- Houses the main camera of an outdoor robot and tilts 90 degrees up and down.
- Datum: where the tilt axis crosses the line of sight.
- Camera: 44 mm across, 140 mm long, on a rear cap through which it is put in and taken out. Both its plugs are joined behind the open barrel, so leave room beside it for slack leads.
- Front: a glass window, 75.7 × 3 mm, to be bonded in.
- Tilt servo: a 26 mm output with its face 42 mm to one side, three M3 screws on an 18 mm circle reaching 5 mm past it, and a lead through its middle.
- Lamp pod: on top, seat 41 mm above the line of sight, from 14 to 76 mm ahead. M4 screws at 26 and 62 mm, and between them a lead from a slot in the pod's foot, 44 mm across and 12 mm long.
- The yoke's floor is 105 mm below the axis, and its arm stands 44 mm to the servo's side.
- Servo torque 3 N m. Rain and hosing. 10 a year.

A camera, a round window and a round cap make this a tube, turned from 6061-T6. It is 86 mm outside with a 70 mm bore, which leaves 13 mm round the camera for its leads.

It reaches 76 mm to each side of the tilt axis. That keeps the weight near the axis, so the small servo mostly works against friction. Its corners swing at 87 mm, clear of the yoke's floor.

The 8 mm wall is there for the screws. A flat for the servo, 42 mm from the axis, still leaves 7 mm, and the M3 screws use 5 of them. The lamp pod's flat at 41 mm leaves 6 mm, and 3 mm over the window's recess. A 9 mm hole in each flat lets a lead in under its neighbour. The servo's face covers its hole, but the pod doesn't keep the rain out of the other: its slot is 44 mm across and the flat only 26 mm, so the slot stands open for 9 mm on each side. So once the leads are in, the hole and both open ends of the slot are filled with silicone sealant, of a neutral-curing grade that doesn't corrode the leads. The hole is filled from the bore before the camera goes in, with enough lead left inside to reach the plug behind the barrel, and the sealant cures before the barrel is closed. Four M3 threads in the rear face hold the cap.

In front, the bore widens to 76 mm for the last 10 mm. The window rests on that step, 7 mm behind the rim, which shields it from knocks.

CAD program (CadQuery, mm):

```python
"""Camera barrel."""

import cadquery as cq

BARREL_D = 86
BARREL_BORE = 70
BARREL_HALF = 76
BARREL_FLAT = 42
SPOT_ZS = (14, 76)
EDGE = 1

outer = BARREL_D / 2
bore = BARREL_BORE / 2
recess = bore + 3
shoulder = BARREL_HALF - 10

side_flat = cq.Workplane("YZ", origin=(-BARREL_FLAT, 0, 0))
spot_flat = cq.Workplane("XZ", origin=(0, BARREL_FLAT - 1, 0))
back = cq.Workplane("XY", origin=(0, 0, -BARREL_HALF))

# Stepped tube with chamfered edges
part = (
    cq.Workplane("XZ")
    .polyline([
        (outer - EDGE, -BARREL_HALF),
        (outer, -BARREL_HALF + EDGE),
        (outer, BARREL_HALF - EDGE),
        (outer - EDGE, BARREL_HALF),
        (recess + EDGE, BARREL_HALF),
        (recess, BARREL_HALF - EDGE),
        (recess, shoulder),
        (bore + EDGE, shoulder),
        (bore, shoulder - EDGE),
        (bore, -BARREL_HALF + EDGE),
        (bore + EDGE, -BARREL_HALF),
    ])
    .close()
    .revolve(360, (0, 0), (0, 1))
)

# Flats for the tilt servo and the spot lamps
spot_z0 = SPOT_ZS[0] - 1
part = (
    part
    .copyWorkplane(side_flat)
    .rect(2 * BARREL_D, 36)
    .cutBlind(-(BARREL_D - BARREL_FLAT))
    .copyWorkplane(spot_flat)
    .center(0, (spot_z0 + BARREL_HALF) / 2)
    .rect(2 * BARREL_D, BARREL_HALF - spot_z0)
    .cutBlind(-(BARREL_D - BARREL_FLAT + 1))
)

# Servo side: centre hole and M3 screws
part = (
    part
    .copyWorkplane(side_flat)
    .circle(9 / 2)
    .cutBlind(12)
    .copyWorkplane(side_flat)
    .polarArray(18 / 2, 0, 360, 3)
    .circle(3 / 2)
    .cutBlind(12)
)

# Spot side: lead hole and M4 screws
part = (
    part
    .copyWorkplane(spot_flat)
    .pushPoints([(0, 44)])
    .circle(9 / 2)  # filled with silicone sealant round the lamps' leads
    .cutBlind(12)
    .copyWorkplane(spot_flat)
    .pushPoints([(0, 26), (0, 62)])
    .circle(4 / 2)
    .cutBlind(12)
)

# Barrel cap: tapped M3 holes, with the core drill's run-out under them
result = (
    part
    .copyWorkplane(back)
    .polarArray(77 / 2, 45, 360, 4)
    .circle(3 / 2)
    .cutBlind(8)
    .copyWorkplane(back)
    .polarArray(77 / 2, 45, 360, 4)
    .circle(2.5 / 2)
    .cutBlind(9)
)
```
